This panel is the rear half of a removable pump head and locates its rotor on the drive; 2,000 a year are needed, wiped with ethanol. With x and y from the rotor's axis and z forward from the drive's mounting face, that face has 4 mm pins at x ±22, y 0, and M4 threads at x ±32, y 29 and -13.5, for captive screws 20 mm long with 6 mm of thread at the tip; a 24 mm bearing sits at z 7.5 to 12.5, a 20 mm coupling takes the shaft at z 5, and rotor discs 46 mm across start at z 16. Four 6 mm rods, held by M3 screws from behind, end at z 16.5 at x ±45, y -10 and x ±24, y -24; a cartridge at z 20 to 32, turning on the left outer rod, must stop at 60° open (when shut, the flat underside of its jaw is 3.3 mm above that rod's axis and ends 7 mm to its left), and the tube's 60 N puts 30 N on this bearing.

The panel must keep bearing, pins and rods true to one another and survive ethanol. Glass-filled PPS, injection moulded, gives a stiff shell with 2.5 mm walls and a 3 mm back. The bearing's seat and the pin holes are then machined together, so the shaft lines up with the drive.

The seat is bored to 24.01 mm and 0.2 mm deeper than the bearing needs, so the outer ring can slide. The pin holes are 4.07 mm.

Each mounting screw runs through a 6 mm threaded insert. Behind the insert is a 7 mm room, where the 6 mm thread rests once it has left the drive; the screw can't fall out.

Bosses hold the rod ends 3 mm deep. Beside the left outer rod, a post meets the open cartridge's jaw from 4 mm out from the rod's axis to the jaw's end at 7 mm; the post itself runs on to 12 mm.

The part in FreeCAD (millimetres):

```python
"""Back panel. Here z is 0 in the middle of the head, 26 mm in front of the drive's mounting face: add 26 for the brief's z."""

import math

import FreeCAD as App
import Part
from FreeCAD import Vector

SIDES, DRAFT = (-1, 1), 1
PANEL_WALL = 2.5
GAP = 6.5
BACK_RIM = -8.5
BACK_FACE = -26
BACK_FLOOR = -23
BACK_PANEL = (48, (43, 39), 55.5, (48.5, -39))
HEAD_SCREWS = [(s * 32, v) for s in SIDES for v in (29, -13.5)]
SCREW_SEAT = -13
INSERT_L = 6
DOWELS, DOWEL_HOLE = [(s * 22, 0) for s in SIDES], 4.07  # the drive's pins enter the head before its shaft meets the coupling
ROD_D = 6
ROD_HALF = 9.5
ROD_X = 45
ROD_V = -10
RODS = [(-ROD_X, ROD_V), (ROD_X, ROD_V), (-24, -24), (24, -24)]
BEARING_D = 24
BEARING_W = 5
SHOULDER = 13.5
BEARING_SEAT = (BEARING_D + 0.01, SHOULDER - 0.5, SHOULDER + BEARING_W + 0.2)  # bore (H7, the outer ring slides), mouth and floor
SWING = 60


def taper(d, start, end, at=(0, 0), draft=DRAFT):
    """A pin or boss along z, d across at start, that grows by the draft toward end."""
    height = abs(end - start)
    grown = d / 2 + height * math.tan(math.radians(draft))
    return Part.makeCone(d / 2, grown, height, Vector(*at, start), Vector(0, 0, end - start))


def rod(d, start, end, at=(0, 0)):
    return Part.makeCylinder(d / 2, abs(end - start), Vector(*at, min(start, end)))


def drafted(points, start, end, draft=0.6):
    """A prism through points (x, y) at start, that grows by the draft toward end."""
    corners = [Vector(x, y, start) for x, y in points]
    face = Part.Face(Part.makePolygon(corners + corners[:1]))
    foot = face.makeOffset2D(abs(end - start) * math.tan(math.radians(draft)), 2)
    foot = foot.translated(Vector(0, 0, end - start))
    return Part.makeLoft([face.OuterWire, foot.Wires[0]], True, True)


def arched(top, shoulder, belly, heel, radii):
    """A symmetric wire with a flat bottom, bowed sides, an arched top and rounded corners."""
    crown = Part.Circle(Vector(-shoulder[0], shoulder[1], 0), Vector(0, top, 0), Vector(*shoulder, 0))
    flank = Part.Circle(Vector(*shoulder, 0), Vector(*belly, 0), Vector(*heel, 0))
    a, b = crown.Center, flank.Center
    r_top, r_heel = radii

    # centre of the shoulder's rounding, inside both arcs
    distance = (b - a).Length
    u = (b - a).normalize()
    reach = crown.Radius - r_top
    along = (reach**2 - (flank.Radius - r_top)**2 + distance**2) / (2 * distance)
    across = math.sqrt(reach**2 - along**2)
    upper = a + u * along + Vector(u.y, -u.x, 0) * across

    # centre of the heel's rounding, inside the side and above the bottom
    y = heel[1] + r_heel
    lower = Vector(b.x + math.sqrt((flank.Radius - r_heel)**2 - (y - b.y)**2), y, 0)

    p1 = a + (upper - a).normalize() * crown.Radius
    p2 = b + (upper - b).normalize() * flank.Radius
    p3 = b + (lower - b).normalize() * flank.Radius
    p4 = Vector(lower.x, heel[1], 0)
    m1 = upper + (p1 + p2 - upper * 2).normalize() * r_top
    m2 = lower + (p3 + p4 - lower * 2).normalize() * r_heel

    right = [p1, m1, p2, Vector(*belly, 0), p3, m2, p4]
    left = [Vector(-p.x, p.y, 0) for p in reversed(right)]
    curves = [Part.Arc(left[-1], Vector(0, top, 0), right[0])]
    curves += [Part.Arc(*right[i:i + 3]) for i in (0, 2, 4)]
    curves += [Part.LineSegment(right[-1], left[0])]
    curves += [Part.Arc(*left[i:i + 3]) for i in (0, 2, 4)]
    return Part.Wire([c.toShape() for c in curves])


def panel_face(z, top, shoulder, belly, heel, inset=0):
    """The outline of a panel of the head at z, less a rim of inset."""
    corners = [(x - inset, v - inset if v > 0 else v + inset) for x, v in (shoulder, heel)]
    wire = arched(top - inset, corners[0], (belly - inset, -7), corners[1], (8.5 - inset, 6.5 - inset))
    return wire.translated(Vector(0, 0, z))


def swing_stop():
    """The post on the back panel that the open cartridge's jaw leans on."""
    swing = App.Rotation(Vector(0, 0, 1), SWING)
    jaw = [swing.multVec(Vector(-along, ROD_D / 2 + 0.25, 0)) for along in (4, 12)]
    points = [(p.x, p.y) for p in jaw] + [(-6.5, -10.5), (-2.8, -5), (-2.8, -3)]
    x, v = RODS[0]
    return drafted([(x + px, v + py) for px, py in points], -3, BACK_FLOOR)


bore, mouth, seat = BEARING_SEAT
body, room = [
    Part.makeLoft([panel_face(BACK_RIM, *BACK_PANEL, inset), panel_face(z, *BACK_PANEL, inset + 0.3)], True)
    for z, inset in ((BACK_FACE, 0), (BACK_FLOOR, PANEL_WALL))
]
panel = body.cut(room)

bosses = [taper(BEARING_D + 5, -mouth, BACK_FLOOR), swing_stop()]  # inside
holes = []
for x, v in RODS[1:]:
    cx, cy = (x * 1.14, v) if v == ROD_V else (x, v - 9)
    w, h = (5, 2) if v == ROD_V else (2, 9)
    corners = [(cx + i * w / 2, cy + j * h / 2) for i, j in ((-1, -1), (1, -1), (1, 1), (-1, 1))]
    bosses.append(drafted(corners, BACK_RIM - 1, BACK_FLOOR))
for at in RODS:
    bosses.append(taper(10.5, -GAP, BACK_FLOOR, at))
    holes += [rod(ROD_D + 0.1, -GAP, -ROD_HALF, at), rod(3.4, -GAP, BACK_FACE, at), taper(6.2, -ROD_HALF - 3, BACK_FACE, at)]
for at in HEAD_SCREWS:  # each screw is run through an insert, and stays captive with its thread in the room behind
    bosses.append(taper(9.5, SCREW_SEAT, BACK_FLOOR, at))
    holes += [rod(5, SCREW_SEAT, SCREW_SEAT - INSERT_L, at), taper(4.6, SCREW_SEAT - INSERT_L, BACK_FACE, at)]
holes += [rod(bore, -GAP, -seat), taper(21.5, -seat, BACK_FACE)]
holes += [rod(DOWEL_HOLE, BACK_FACE, BACK_FLOOR, at) for at in DOWELS]  # reamed with the bearing's seat, which keeps the shaft true to the coupling

panel = panel.multiFuse(bosses).removeSplitter()
for hole in holes:
    panel = panel.cut(hole)

result = panel.removeSplitter()
Part.show(result)
```
